The push handle of a hospital robot is a welded frame of rectangular steel tube, 40 mm wide in the frame's plane and 25 mm deep. At each top corner an upright ends at z = 0, covering y 0 to 40, and a crossbar ends at y = 0, covering z 0 to 40; the part fills the corner between them, flush with both tubes, and closes their ends. People grip and bump it, so its outer corner needs a radius of at least 25 mm. A person may push with 200 N, square to the frame, halfway along the 130 mm crossbar next to it. It is wiped with disinfectant daily, and 1,000 are needed a year.

A 40 mm wide tube cannot be bent to a 30 mm outside radius, and a mitred joint would leave a sharp corner. A solid block does both jobs: it rounds the corner and closes the tube ends.

I cut it by laser from 25 mm S235 plate, so the plate's thickness is the tube's depth and both faces come out flush. The outline is 40 x 40 mm with one corner rounded to 30 mm. The two straight edges at the inner corner are the weld faces for upright and crossbar.

Rounding costs no strength: across the diagonal the block still measures 44 mm. The push gives 200 N x 65 mm = 13 N m, or about 3 MPa in a 40 x 25 mm section. The price is weight, about 0.27 kg each. It is coated with the finished frame, so no bare steel meets the disinfectant, provided that the coat holds on the edges. So the block's outer edges along both faces are rounded to 2.5 mm, like the tubes': left square from the laser, they would stand about 1 mm proud of the tubes' corners, be sharp to the hand and thin the coat. A rounding cutter shapes them before the block is welded in.

CAD program (CadQuery, mm):

```python
"""Hoop corner."""

import cadquery as cq

HOOP_T = 25
HOOP_W = 40
HOOP_R = 30
TUBE_R = 2.5  # of the tubes' outer edges

corner = (
    cq.Workplane("XY")
    .box(HOOP_T, HOOP_W, HOOP_W, centered=(True, False, False))
    .edges("|X and >Y and >Z")
    .fillet(HOOP_R)
)
corner = corner.faces("|X").edges("not(<Y or <Z)").fillet(TUBE_R)  # flush with the tubes' edges; the weld faces' inner edges stay square

result = corner
```
